Datum: arm's mounting face y = 0, flange axis x = z = 0; mm.

- Job: body of a three-finger gripper. It carries the finger pivots, houses the drive shaft and backs bottles of 65 to 72, lying along y.
- Neck: Ø72.6 at y = 33, with a lip of R34.7 to y = 34.8. Four M3 screws at (±24.5, ±16) pull against y = 34.8, with 4.5 sleeves as dowels.
- Fingers: 24 wide, on 3.97 pins along y at x = ±45, z = 45.3. Middle planes y = 58 and 98 at -x, 58 at +x. Roots reach 13.7 behind the pin and 15 in front of it; they lean out up to 24° and swing in 36°. Each arrives with a 45 link attached.
- Rocker: Ø22, y = 26.7 to 104.5, with a keel of R12.7 and, above it, stiffeners of up to R15.5 round y = 58. Its fork reaches 28 from the axle, up to y = 44.5. Its 4.98 axle at z = 22 ends at y = 114.
- Two 3 mm pins enter the rocker from the far end at (3.5, 29.2) and (1.6, 15.9).
- 100 N downward at y = 100. Depth limit y = 130. 100 a year.

The bottle sets the top and the rocker sets the depth under it. The saddle is R40 with its lowest line at z = 39.5, which clears the neck. The underside is R73 about the same centre, so the body is 33 mm deep over the 22 mm rocker. It runs from y = 42 to 114.

I print it in PETG on its far side, since a hollow crescent at 100 a year doesn't pay for a mould. Walls are 2.2 mm, and 3.4 mm on the neck side. Two places are thinner: the rim round the neck's lip has 1.35 mm, and the saddle's edge in front of each finger about 1 mm. Pin, axle and sleeve holes are reamed in one jig.

The shoulders slope at 24°, the fingers' widest lean. Each finger has a pocket 24.8 mm wide, cut along an arc round the saddle's centre, so that it can swing in with its link first. Lugs of 6.6 mm radius hold the root pins.

A hole of R13.2 in the hub's back lets the keel through and leaves it free to turn. The stiffeners go in above the hub's back, where the crescent is open. A pad in the far wall takes the axle and has two 3.4 mm ways for the pins. The corner without a finger is rounded off.

The part in CadQuery (millimetres):

```python
"""Palm."""

from math import acos, atan2, cos, degrees, hypot, radians, sin
import cadquery as cq

LEAD_IN, BREAK = 0.4, 0.3  # chamfers at the mouths of bores; on small holes and the ends of pins
WALL = 2.5
SLIP = 0.25  # play a side between printed faces
PRESS = 0.03  # reamed seats in plastic are so much smaller than what they hold
M3_SLEEVE = (3.2, 4.5, 7, 0.8)
SLEEVE_PILOT, SLEEVE_PLAY = 1.5, 0.03  # an M3 sleeve runs so far into the next piece, as its dowel
LIP_T, LIP_H = 1.3, 1.8  # rebate of the seams
INSERT_D, INSERT_L, BOSS_R = 4, 5.7, 4  # M3 heat-set inserts
NECK_R = 36.3
NECK_SEAM = 33
HUB_R = 37.8
NECK_BORE = 33.4
HUB_BACK = 51
HUB_EDGE = 6
HUB_SCREWS = [(x, z) for x in (-24.5, 24.5) for z in (-16, 16)]
HUB_FACE = NECK_SEAM + LIP_H  # where the neck's lugs meet the hub's bosses
PALM_Y, PALM_W = 42, 72
SADDLE_R, SADDLE_Z = 40, 79.5
BELLY_R, BELLY_EDGE, SOFT_EDGE = 73, 13, 1
SPARE_CORNER = 26  # the corner that carries no finger is rounded off
SHOULDER_ANGLE, SHOULDER = 24, 2.5  # slope, and height over the root pins
SHOULDER_T, NEAR_WALL, PALM_WALL = 9, 3.4, 2.2
LUG_R = 6.6
PIN_X, PIN_Z = 45, 45.3
ROWS = (58, 98)  # middle planes of the fingers
ROOT_PIN_D = 3.97  # runs in the bushes, tight in the lugs
SINGLE_PIN_L = 2 * (ROWS[0] - PALM_Y)
SINGLE_LEAD = 6.5  # the single finger stands so much further closed than the pair
FINGER_W, FINGER_PLAY = 24, 0.4
HEEL_R = 13.7
HEEL_PLAY = 0.4
POCKET_FRONT, SHOULDER_END = -15.4, 16.5
LEVER_L = 10
KNUCKLE_R = 5
ROCKER_Z, ROCKER_R = 22, 11
ROCKER_END = 104.5
ROCKER_FLOAT = 0.5
PAIR_CRANK, SINGLE_CRANK = 8, 6.3  # the single finger starts further closed and turns less
LINK_L = 45
KEEL_R = 12.7
PIN_WAY = 3.4
AXLE_LEAD = 1
AXLE_HOLE = 5.03
FINGERS = [(-1, ROWS[0]), (-1, ROWS[1]), (1, ROWS[0])]  # side of the palm, middle plane


def across(x, y, z):
    """The plane square to the flange axis at y, with x and z as its axes. Its normal points to the flange."""
    return cq.Workplane("XZ", origin=(x, y, z))


def shoulder(side, y=0):
    """On the root pin of that side: z square to the palm's shoulder, x outward."""
    return cq.Location((side * PIN_X, y, PIN_Z), (0, 0, 1), 90 - 90 * side) * cq.Location((0, 0, 0), (0, 1, 0), SHOULDER_ANGLE)


def lever_pin(side):
    lead = cq.Location((0, 0, 0), (0, 1, 0), -SINGLE_LEAD if side > 0 else 0)
    return (shoulder(side) * lead * cq.Location((0, 0, -LEVER_L))).toTuple()[0]


def crank_pin(side, y=0):
    """Where the links of that side meet the rocker, fingers open."""
    crank = SINGLE_CRANK if side > 0 else PAIR_CRANK
    x, _, z = lever_pin(side)
    reach = hypot(x, z - ROCKER_Z)
    turn = atan2(z - ROCKER_Z, x) - acos((reach**2 + crank**2 - LINK_L**2) / (2 * reach * crank))
    return (crank * cos(turn), y, ROCKER_Z + crank * sin(turn))


def bore(d, depth, lead=LEAD_IN):
    """A hole from y = 0 up along y, with its lead-in."""
    return (
        cq.Workplane("XY")
        .polyline([(0, 0), (d / 2 + lead, 0), (d / 2, lead), (d / 2, depth), (0, depth)])
        .close()
        .revolve(360, (0, 0, 0), (0, 1, 0))
    )


def dee(front, back, width, front_r, back_r):
    """A section of the pocket for a finger's root: nearly square in front, round at the back."""
    return (
        cq.Sketch()
        .push([((front + back) / 2, 0)])
        .rect(back - front, width)
        .reset()
        .vertices(">X")
        .fillet(back_r)
        .reset()
        .vertices("<X")
        .fillet(front_r)
        .reset()
    )


def insert_hole():
    """From y = 0 up along y: the sleeve's pilot, then the insert's seat."""
    pilot = bore(M3_SLEEVE[1] + SLEEVE_PLAY, SLEEVE_PILOT, BREAK)
    return pilot.union(bore(INSERT_D, SLEEVE_PILOT + INSERT_L + 1.2, 0.1))


def crescent(wall, height, near_wall=0):
    """The palm's body, or with a wall the room in it, up to that height over the root pins."""
    width, depth = PALM_W - wall - near_wall, BELLY_R - SADDLE_R - 2 * wall
    section = (
        cq.Sketch()
        .push([(PALM_Y + near_wall + width / 2, SADDLE_Z - BELLY_R + wall + depth / 2)])
        .rect(width, depth)
        .reset()
        .vertices("<Y")
        .fillet(BELLY_EDGE - wall)
        .reset()
        .vertices(">Y")
        .fillet(SOFT_EDGE)
        .reset()
    )
    body = (
        cq.Workplane("YZ")
        .placeSketch(section)
        .revolve(160, (0, SADDLE_Z, 0), (1, SADDLE_Z, 0))
        .rotate((0, 0, SADDLE_Z), (0, 1, SADDLE_Z), -80)
    )
    for side in (-1, 1):
        above = (
            cq.Workplane(cq.Plane(shoulder(side)))
            .workplane(offset=height)
            .rect(4 * BELLY_R, 4 * BELLY_R)
            .extrude(2 * BELLY_R)
        )
        body = body.cut(above)
    end = (shoulder(1) * cq.Location((SHOULDER_END, 0, SHOULDER))).toTuple()[0][0]
    corner = cq.Workplane("XY", origin=(end - SPARE_CORNER, PALM_Y + PALM_W - SPARE_CORNER + WALL, 0))
    spare = corner.box(2 * SPARE_CORNER, 2 * SPARE_CORNER, SADDLE_Z, centered=False).cut(
        corner.circle(SPARE_CORNER - wall + 1).extrude(SADDLE_Z, combine=False)
    )
    return body.cut(spare)


half = FINGER_W / 2 + FINGER_PLAY
far = PALM_Y + PALM_W
rebate = NECK_BORE + LIP_T + SLIP
lugs = [
    (-1, PALM_Y, ROWS[0] - half),
    (-1, ROWS[0] + half, ROWS[1] - half),
    (-1, ROWS[1] + half, far),
    (1, PALM_Y, ROWS[0] - half),
    (1, ROWS[0] + half, PALM_Y + SINGLE_PIN_L + WALL),
]

palm = crescent(0, SHOULDER)
for side in (-1, 1):
    top = cq.selectors.ParallelDirSelector(cq.Plane(shoulder(side)).zDir)
    palm = palm.faces(top).edges().fillet(0.5)
for side, start, end in lugs:
    lug = across(side * PIN_X, start, PIN_Z).circle(LUG_R).extrude(start - end).edges("%CIRCLE").fillet(SOFT_EDGE)
    palm = palm.union(lug)

# The hub flares from the neck into the palm's side
flare = cq.Edge.makeTangentArc(
    cq.Vector(NECK_R, NECK_SEAM + 0.25, 0), cq.Vector(0.05, 1, 0), cq.Vector(HUB_R, PALM_Y - 0.5, 0)
)
hub = (
    cq.Workplane("XY")
    .moveTo(0, NECK_SEAM)
    .lineTo(NECK_R - 0.25, NECK_SEAM)
    .lineTo(NECK_R, NECK_SEAM + 0.25)
    .threePointArc(flare.positionAt(0.5).toTuple()[:2], (HUB_R, PALM_Y - 0.5))
    .lineTo(HUB_R, HUB_BACK - HUB_EDGE)
    .tangentArcPoint((-HUB_EDGE, HUB_EDGE))
    .lineTo(0, HUB_BACK)
    .close()
    .revolve(360, (0, 0, 0), (0, 1, 0))
)
palm = palm.union(hub)

# Rooms
palm = palm.cut(crescent(PALM_WALL, SHOULDER - SHOULDER_T, NEAR_WALL))
# the shoulder that carries no finger is a shell
spare_room = cq.Workplane("XY", origin=(0, lugs[-1][2] + WALL, 0)).box(BELLY_R, PALM_W, SADDLE_Z, centered=False)
palm = palm.cut(crescent(PALM_WALL, SHOULDER - WALL, NEAR_WALL).intersect(spare_room))
hub_room = (
    cq.Workplane("XY")
    .polyline([
        (0, NECK_SEAM), (rebate + 0.3, NECK_SEAM), (rebate, NECK_SEAM + 0.3), (rebate, HUB_FACE + SLIP), (NECK_BORE, HUB_FACE + SLIP),
        (NECK_BORE, HUB_BACK - WALL - 1.5), (NECK_BORE - 1.5, HUB_BACK - WALL), (0, HUB_BACK - WALL),
    ])
    .close()
    .revolve(360, (0, 0, 0), (0, 1, 0))
)
palm = palm.cut(hub_room)
# the rocker's keel passes the hub's back and turns in it
keel_room = across(0, HUB_BACK - WALL, ROCKER_Z).circle(KEEL_R + ROCKER_FLOAT).extrude(-(ROWS[0] - HUB_BACK + WALL))
palm = palm.cut(keel_room)

# A pocket for each finger's root; its round back runs along the belly, as the finger swings in
heel = hypot(PIN_X, SADDLE_Z - PIN_Z) + HEEL_R + HEEL_PLAY
for side, y in FINGERS:
    pocket = (
        cq.Workplane(cq.Plane(shoulder(side, y)))
        .workplane(offset=-SHOULDER_T - 1)
        .center(POCKET_FRONT, 0)
        .box(KNUCKLE_R + 2 - POCKET_FRONT, 2 * half, SHOULDER_T + SHOULDER + 2, centered=(False, True, False))
    )
    swing = cq.Plane(
        origin=(0, y, SADDLE_Z),
        xDir=(side * cos(radians(10)), 0, -sin(radians(10))),
        normal=(side * sin(radians(10)), 0, cos(radians(10))),
    )
    back = (
        cq.Workplane(swing)
        .placeSketch(dee(heel - HEEL_R - KNUCKLE_R, heel, 2 * half - 0.2, 0.5, half - 0.3))
        .revolve(42, (0, 0, 0), (0, 1, 0))
    )
    palm = palm.cut(pocket).cut(back)
palm = palm.cut(bore(ROOT_PIN_D - PRESS, PALM_W, BREAK).translate((-PIN_X, PALM_Y, PIN_Z)))
palm = palm.cut(bore(ROOT_PIN_D - PRESS, SINGLE_PIN_L + 1.4, BREAK).translate((PIN_X, PALM_Y, PIN_Z)))

# Bosses for the four hub screws; the upper two run on into the belly
for x, z in HUB_SCREWS:
    length = (HUB_BACK + WALL if z > 0 else HUB_BACK - WALL) - HUB_FACE
    outward = 1 + 2 / hypot(x, z)
    boss = (
        across(0, HUB_FACE, 0)
        .pushPoints([(x * outward, z * outward)])
        .slot2D(4 + 2 * BOSS_R, 2 * BOSS_R, degrees(atan2(z, x)))
        .extrude(-length)
        .intersect(across(0, HUB_FACE, 0).circle(rebate + BREAK).extrude(-length))
    )
    palm = palm.union(boss)
for x, z in HUB_SCREWS:
    palm = palm.cut(insert_hole().translate((x, HUB_FACE, z)))

# A pad in the far side takes the rocker's axle; the crank pins go in through it
pad = ROCKER_END + ROCKER_FLOAT
axle_pad = across(0, pad, ROCKER_Z).rect(2 * ROCKER_R, 2 * ROCKER_Z).extrude(pad - far)
palm = palm.union(axle_pad.intersect(crescent(WALL / 2, SHOULDER)))
palm = palm.cut(bore(AXLE_HOLE, far - pad, AXLE_LEAD).translate((0, pad, ROCKER_Z)))
for side in (-1, 1):
    palm = palm.cut(bore(PIN_WAY, far - pad).mirror("XZ").translate(crank_pin(side, far)))

result = palm
```
